- Job: bears on a pipe beside the joint of a two-piece ring track, and keeps the ring from tipping along the pipe.
- Pipe: 1,060 to 1,088 mm across, bare or coated. The foot lies along it.
- Held by two screws 70 mm apart, 35 mm either side of the track's middle. Each carries a collar nut: 13 mm hexagon, 10 mm collar, and a retaining-ring groove starting 3.2 mm under the hexagon. The nut must turn in the foot and move it both ways. The ring is about 16 mm across when fitted, and goes on last.
- The joint's plane is 16 mm to one side of the screws; another foot stands beyond it.
- A welding nozzle passes 153 mm from the track's middle.
- Load: up to 600 N onto the pipe, and 120 N at either end from tipping.
- Outdoors, with spatter. 400 a year.

The nuts ask for a thin wall to turn in and a hollow behind it for their retaining rings. Square box tube, 30 × 30 × 3 mm, gives both, so the foot is sawn to length and drilled in a jig.

The 3 mm wall leaves 0.2 mm of play under each nut's hexagon. The collars turn in 10.5 mm holes. Opposite them, 20 mm windows in the pipe-side wall let the rings in.

A width of 30 mm puts the edge 1 mm short of the joint's plane. The length of 300 mm gives the widest base against tipping that still ends 3 mm before the nozzle's path.

The weakest section is at a screw, where both walls are pierced. There 120 N × 115 mm = 13.8 N m on about 1,350 mm³ gives 10 MPa. Tumbling takes off the saw's burrs, and the bare alloy stands the weather.

The model, in build123d:

```python
"""Joint foot. Stands 1 clear of the joint's plane: the two lie side by side in the closed ring."""

import math
from collections import namedtuple
from build123d import *

POINT = math.tan(math.radians(31))  # a 118 degree drill point, height per radius
FOOT_Y = 35
FOOT_SIDE = 30
FOOT_WALL = 3
FOOT_WINDOW = 20
JOINT_FOOT_L = 300
SETTING_D = 10
Bore = namedtuple("Bore", "at along d depth through thread thread_l ream mouth seat", defaults=(False, 0, 0, False, 0, None))
UP = (0, 0, 1)
DOWN = (0, 0, -1)


def drilled(at, along, d, depth, through=True):
    return Bore(at, along, d, depth, through)


def cutter(hole):
    """What the tools of a hole take away."""
    r = (hole.thread or hole.d) / 2
    if hole.seat:
        side = [(hole.seat[0] / 2, -0.5), (hole.seat[0] / 2, hole.seat[1]), (r, hole.seat[1])]
    elif hole.mouth:
        side = [(hole.mouth / 2 + 0.5, -0.5), (r, hole.mouth / 2 - r)]
    else:
        side = [(r, -0.5)]
    if hole.through:
        side += [(r, hole.depth + 0.5), (0, hole.depth + 0.5)]
    elif hole.thread:
        side += [(r, hole.thread_l), (hole.d / 2, hole.thread_l), (hole.d / 2, hole.depth), (0, hole.depth + hole.d / 2 * POINT)]
    else:
        side += [(r, hole.depth), (0, hole.depth + r * POINT)]
    return Plane(hole.at, z_dir=hole.along).location * Rot(0, 0, 45) * Solid.revolve(Face(Wire.make_polygon([(x, 0, z) for x, z in [(0, -0.5), *side]])), 360, Axis.Z)


def drill(holes):
    """Cuts the holes in the piece that is being built."""
    if holes:
        add([cutter(hole) for hole in holes], mode=Mode.SUBTRACT)


FOOT_HOLES = [hole for y in (-FOOT_Y, FOOT_Y) for hole in (drilled((0, y, FOOT_SIDE), DOWN, SETTING_D + 0.5, FOOT_WALL), drilled((0, y, 0), UP, FOOT_WINDOW, FOOT_WALL))]
length = JOINT_FOOT_L

with BuildPart() as foot:
    with BuildSketch(Plane.XZ):
        with Locations((0, FOOT_SIDE / 2)):
            Rectangle(FOOT_SIDE, FOOT_SIDE)
            Rectangle(FOOT_SIDE - 2 * FOOT_WALL, FOOT_SIDE - 2 * FOOT_WALL, mode=Mode.SUBTRACT)
    extrude(amount=length / 2, both=True)
    drill(FOOT_HOLES)

result = foot.part
```
